Design the piece that joins an upright aluminium bar to a sideways hinge at the hip. From the hinge axis, the bar starts 7 mm up; it is 19.00 mm wide along the axis and 7.94 mm thick, centred on the axis, with 2.5 mm end corners, a 0.6 mm chamfer round its outer face, and M3 threads 15 and 24 mm up. Two flanged bushes, 8 mm outside, are pressed in from the ends, and the fork around them is 30.6 mm wide inside, including 1 mm for each flange. With the fork plumb, the bar leans 16° inward; the fork then swings 10° in and 30° out, and its mouth passes 17 mm of thickness. Its stop faces lie 4 mm beside the radii at 124° and 164°, counted from up toward outward, and run from 10.4 to 16 mm from the axis; nearer in, the fork is relieved. The bar carries 24 N m in its wide plane, and the stops 15 N m. Indoors; 20 a year.

The bar's 24 N m has to enter a short piece without play. I mill the block from 7075-T6: first the outline and bore, then a channel for the bar.

The channel is 26 mm long and 19.12 mm wide. Epoxy fills the 0.06 mm on each side, and the flanks carry the moment through it: 6 x 24,000 / (7.2 x 23.5²) = 36 MPa at the ends, counting only the flat part of the flanks. Two M3 screws hold the bar against the channel's floor, so they need not carry that moment.

The barrel is 28 mm wide, which leaves 0.3 mm at each bush flange, and its 7.97 mm bore grips the bushes. A tab 8 mm thick reaches 15 mm from the axis and meets the fork's stop faces. At 15 N m it presses on them with about 1.2 kN. The body is 16 mm thick, so it passes the fork's mouth. The outside is painted; bore and channel are masked to keep their fits.

The model, in build123d:

```python
"""Hinge block. The origin is the middle of the hinge axis; x runs along it, y up the bar and z outward.
The bar leans 16 degrees inward, so the tab's 150 degrees from y are 134 from plumb."""

from math import hypot
from build123d import *

BAR_W = 19
BAR_T = 7.94
BAR_FROM = 7
BAR_SCREWS = (15, 24)
KNUCKLE_R, KNUCKLE_W, TAB_T, TAB_L = 8.5, 28, 8, 15      # the tab is the stop
UPPER_TAB = 150
BUSH_HOLE = 7.97
BUSH_LEAD = 0.4
BLOCK_T, BLOCK_H, BLOCK_BLEND, BLOCK_HOLE, BLOCK_SINK_D, BLOCK_SINK = 16, 33, 4.2, 3.4, 5.9, 2
CHANNEL_W, CHANNEL_CORNER, CHANNEL_ROOT = BAR_W + 0.12, 2.5, 0.76       # the upright's seat: epoxy fills the play, and the flanks take the bar's moment through it
BOTTOM, TOP = (Align.CENTER, Align.CENTER, Align.MIN), (Align.CENTER, Align.CENTER, Align.MAX)
CUT = Mode.SUBTRACT


def rods(places, d, z0, z1, mode=Mode.ADD):
    with Locations(*[(x, y, min(z0, z1)) for x, y in places]):
        Cylinder(d / 2, abs(z1 - z0), align=BOTTOM, mode=mode)


def holes(places, d, z0, z1):
    rods(places, d, z0, z1, CUT)


ACROSS = Rot(0, 90, 0)


def knuckle_face(tab):
    """The barrel with its stop tab, which points at that angle."""
    with BuildSketch(mode=Mode.PRIVATE) as face:
        Circle(KNUCKLE_R)
        Rectangle(TAB_L, TAB_T, rotation=tab, align=(Align.MIN, Align.CENTER))
    return face.sketch


def knuckle_bore():
    with Locations(ACROSS):
        half = KNUCKLE_W / 2
        holes([(0, 0)], BUSH_HOLE, -half, half)
    with Locations(*[Rot(0, 90 * s, 0) * Pos(0, 0, half) for s in (-1, 1)]):
        Cone(BUSH_HOLE / 2, BUSH_HOLE / 2 + BUSH_LEAD, BUSH_LEAD, align=TOP, mode=CUT)


def block_face():
    with BuildSketch(mode=Mode.PRIVATE) as face:
        add(knuckle_face(UPPER_TAB))
        Rectangle(BLOCK_H, BLOCK_T, align=(Align.MIN, Align.CENTER))
        fillet([v for v in face.vertices() if abs(hypot(v.X, v.Y) - KNUCKLE_R) < 0.01], BLOCK_BLEND)
    return face.sketch


with BuildPart() as part:
    extrude(Plane.YZ * block_face(), KNUCKLE_W / 2, both=True)
    with BuildSketch(Plane.XY.offset(BAR_T / 2)):
        with Locations((0, BAR_FROM)):
            RectangleRounded(CHANNEL_W, BLOCK_H, CHANNEL_CORNER, align=(Align.CENTER, Align.MIN))
    extrude(amount=-BLOCK_T, mode=CUT)
    floor = part.faces().filter_by(Plane.XY).filter_by_position(Axis.Z, BAR_T / 2 - 0.1, BAR_T / 2 + 0.1)[0]
    fillet(floor.edges().sort_by(Axis.Y)[:-1], CHANNEL_ROOT)
    holes([(0, s) for s in BAR_SCREWS], BLOCK_HOLE, 0, BLOCK_T)
    holes([(0, s) for s in BAR_SCREWS], BLOCK_SINK_D, BLOCK_T / 2 - BLOCK_SINK, BLOCK_T)
    knuckle_bore()

result = part.part
```
